Our 80 mm chuck is tightened with a key that has a 7.85 mm square. The key fits a small bevel gear in the chuck's wall, and this gear turns a scroll ring. Positions are radii from the chuck's axis, in millimetres.

- Body: a radial bore 21 across, from 21 out to the surface at 40, then a 5 mm pilot hole further in, through a hub of radius 15.
- Scroll: 27 bevel teeth, module 2 at radius 27, reaching from 21 to 27.3, axes at 90°. The gaps between them are straight-sided, cut with a pointed 60° cutter that stands parallel to the scroll's axis and moves along the sloping root, which leaves 32° a side. The key should turn almost four times for one turn of the scroll.
- Retaining stud: a 3.5 dog point at 33.5, its tip 8.2 from the gear's axis. It alone keeps the gear from coming out.

The key gives 20 N m. Chips will fall into the socket. Three in each chuck, 4,500 a year.

Almost four turns to one against 27 teeth gives 7 teeth, a ratio of 3.86. Few, coarse teeth also mill quickly and leave strong roots.

A journal of 20.92 mm runs in the wall, and a 4.9 mm pilot in the hub steadies the toothed end. The gear ends at radius 39.5, where the chuck's surface is at 40 over the gear's axis. That surface curves away to both sides, and there the rim of the gear's end stands up to 0.2 mm proud. A groove 3.7 mm wide and 16 mm across takes the stud's point, with 0.2 mm to spare in width and in depth.

The socket is 8 mm square and 8.5 mm deep, with a drilled space of 1 mm below it for chips. It reaches under the stud's groove, which leaves 2.7 mm of wall at the square's corners. There 20 N m gives about 30 MPa in torsion.

The steel is 42CrMo4. The gear is turned, the socket broached and the teeth milled; then it is hardened so that the key does not round out the socket, and ground on journal and pilot.

The model, in CadQuery:

```python
"""Pinion."""

import cadquery as cq
from math import acos, asin, atan, cos, degrees, hypot, pi, radians, sin, tan

RUN = 0.04
FLOAT = 0.05
EDGE = 0.5
BOLT_CIRCLE = 67
CHUCK_HUB_D = 30
CROWN_TEETH, PINION_TEETH, BEVEL_ADDENDUM, BEVEL_PLAY = 27, 7, 0.85, 0.12  # module 2 at the rim; addendum and play in modules
BEVEL_FROM = 21
BEVEL_TO = 28
PILOT_D = 5
PILOT_ROOT_D = 7
PILOT_END = 10.5
STUD_GROOVE_D = 16
STUD_GROOVE_W = 3.7
PINION_D = 21
PINION_END = 39.5
SQUARE = 8
SOCKET_R = 0.8
SOCKET_MOUTH = 13
SOCKET_L, SOCKET_DRILL, SOCKET_DEEP = 8.5, 8.2, 9.5
CROWN_CONE, PINION_CONE = atan(CROWN_TEETH / PINION_TEETH), atan(PINION_TEETH / CROWN_TEETH)
BEVEL_STEP = 2 * sin(CROWN_CONE) / CROWN_TEETH  # one module, as an angle at the apex
PINION_TIP = PINION_CONE + BEVEL_ADDENDUM * BEVEL_STEP
CROWN_ROOT = CROWN_CONE - 1.25 * BEVEL_STEP
BEVEL_ANGLE = asin(sin(radians(30)) / sin(CROWN_ROOT))  # the pressure angle that the scroll's 60 degree cutter leaves along the root of its gaps
PINION_GAP_AT = 135  # under a corner of the square


def polar(r, angle):
    return r * cos(radians(angle)), r * sin(radians(angle))


def chamfered(corners):
    """Turns each (x, y, size) among the (x, y) corners into a chamfer."""
    points = []
    for k, (x, y, *size) in enumerate(corners):
        for u, v, *_ in (corners[k - 1], corners[(k + 1) % len(corners)]) if size else ():
            share = size[0] / hypot(u - x, v - y)
            points.append((x + (u - x) * share, y + (v - y) * share))
        if not size:
            points.append((x, y))
    return points


def turned(corners):
    """A solid of revolution about z, from (diameter, z) and (diameter, z, chamfer) corners."""
    points = chamfered([(d / 2, *rest) for d, *rest in corners])
    return cq.Workplane("XZ").polyline(points).close().revolve(360, (0, 0, 0), (0, 1, 0))


def pinion_blank():
    """(diameter, z) corners, from the apex of the bevel teeth."""
    pilot, journal = PILOT_D - 2 * FLOAT, PINION_D - 2 * RUN
    near, far = (BOLT_CIRCLE - STUD_GROOVE_W) / 2, (BOLT_CIRCLE + STUD_GROOVE_W) / 2
    return [(0, PILOT_END), (pilot, PILOT_END, EDGE), (pilot, CHUCK_HUB_D / 2), (PILOT_ROOT_D, BEVEL_FROM), (2 * BEVEL_FROM * tan(PINION_TIP), BEVEL_FROM),
            (2 * BEVEL_TO * tan(PINION_TIP), BEVEL_TO), (journal, BEVEL_TO), (journal, near), (STUD_GROOVE_D, near),
            (STUD_GROOVE_D, far), (journal, far), (journal, PINION_END - 1), (SOCKET_MOUTH + 2, PINION_END), (0, PINION_END)]


def pinion_gap(z):
    """One gap of the pinion in the plane z: the arcs of a spherical involute flank, the round root, and the other flank."""
    base = asin(sin(PINION_CONE) * cos(BEVEL_ANGLE))

    def involute(cone):
        return acos(cos(cone) / cos(base)) / sin(base) - acos(tan(base) / tan(cone))

    half = (pi / 2 + BEVEL_PLAY) / PINION_TEETH - involute(PINION_CONE)
    flank = [(z * tan(cone), degrees(half + involute(cone))) for cone in (PINION_TIP + BEVEL_STEP / 20, PINION_CONE, base)]
    first = [polar(r, a) for r, a in flank]
    last = [polar(r, -a) for r, a in flank[::-1]]
    return (
        cq.Workplane("XY", origin=(0, 0, z))
        .moveTo(*first[0])
        .threePointArc(first[1], first[2])
        .tangentArcPoint(last[0], relative=False)
        .threePointArc(last[1], last[2])
        .lineTo(z / 2, 0)
        .close()
        .val()
    )


gap = cq.Workplane(obj=cq.Solid.makeLoft([pinion_gap(z) for z in (BEVEL_FROM - 1, BEVEL_TO)]))
floor = PINION_END - SOCKET_DEEP

part = turned(pinion_blank())
for k in range(PINION_TEETH):
    part = part.cut(gap.rotate((0, 0, 0), (0, 0, 1), PINION_GAP_AT + 360 * k / PINION_TEETH))

drilled = turned([(0, floor - SOCKET_DRILL / 2 / tan(radians(70))), (SOCKET_DRILL, floor),
                  (SOCKET_DRILL, PINION_END - (SOCKET_MOUTH - SOCKET_DRILL) / 2 / tan(radians(60))),
                  (SOCKET_MOUTH, PINION_END), (0, PINION_END)])
square = (
    cq.Workplane("XY", origin=(0, 0, PINION_END))
    .rect(SQUARE, SQUARE)
    .extrude(-SOCKET_L)
    .edges("|Z")
    .fillet(SOCKET_R)
)

result = part.cut(drilled).cut(square)
```
